In a marking machine's solenoid this fixed iron piece attracts the moving armature; 1,200 a year. Datum: the floor of the steel shell it stands on, 36 mm in bore. A bobbin rests on it at height 2, and a brass sleeve with a 14 mm bore stands round its upper part. The armature's end is a cone, 8.5 mm across at the tip and 10.7 after 7 mm, with a brass washer 7 across and 1 thick under the tip. That washer's underside is at height 15.5 at rest and must be stopped at 8.5. Pull should be even over these 7 mm. A 4 mm pin passes down through the middle to a stylus cap 7 mm across, whose top rests at height 5. If a blow meets no plate, this piece stops the armature with an estimated 4 kN.

A flat-faced pole pulls weakly until the gap is nearly closed. I give it a conical socket that matches the armature's end, 7 mm deep and 8.5 to 10.7 mm wide, so the cone dips in after the first millimetre of the stroke. The rim is 1.6 mm thick at the mouth, to carry flux there.

The socket's floor is the stop at height 8.5. From below, an 8 mm counterbore 6 deep gives the stylus cap 1 mm of air above it. That leaves a floor of 2.5 mm, and under the washer's edge 4 kN shears it at 4,000 / (π x 7 x 2.5) = 73 MPa. A 0.4 mm radius eases the corner, and the washer stays clear of it. The pin gets a 4.5 mm hole.

A disc 35.9 mm across and 2 thick centres the piece in the shell and passes flux to it. The spigot is 13.94 mm, to enter the sleeve. It is turned in two set-ups from free-cutting steel and zinc plated.

The model, in build123d:

```python
"""Lower pole."""

from build123d import *

UP = (0, 0, 1)
DOWN = (0, 0, -1)
ON = (Align.CENTER, Align.CENTER, Align.MIN)
UNDER = (Align.CENTER, Align.CENTER, Align.MAX)
SHELL_BORE = 36
POLE_T = 2
POLE_H = 8.5
POLE_ROOM = 6
POLE_HOLE = 4.5
SOCKET_R = 0.4  # the floor of the pole's socket stops the armature when a blow meets no work; its corner is rounded
SLEEVE_BORE = 14
CONE_TIP, CONE_BASE, CONE_H = 8.5, 10.7, 7  # the armature's end dips into the pole, whose rim is thick enough to pull evenly from the start
NOSE_BORE = 8


def at(x, y, z, way=UP, across=None):
    return Plane(origin=(x, y, z), z_dir=way, x_dir=across).location


def drill(places, d, depth):
    with Locations(*places):
        Cylinder(d / 2, depth, align=UNDER, mode=Mode.SUBTRACT)


with BuildPart() as pole:
    Cylinder(SHELL_BORE / 2 - 0.05, POLE_T, align=ON)
    chamfer(pole.edges().group_by(Axis.Z)[0], 0.5)
    Cylinder(SLEEVE_BORE / 2 - 0.03, POLE_H + CONE_H, align=ON)
    chamfer(pole.edges().group_by(Axis.Z)[-1], 0.2)
    with Locations((0, 0, POLE_H)):
        Cone(CONE_TIP / 2, CONE_BASE / 2, CONE_H, align=ON, mode=Mode.SUBTRACT)
    fillet(pole.edges(Select.LAST).filter_by(GeomType.CIRCLE).sort_by(Axis.Z)[0], SOCKET_R)
    drill([at(0, 0, 0, DOWN)], NOSE_BORE, POLE_ROOM)
    Hole(POLE_HOLE / 2)

result = pole.part
```
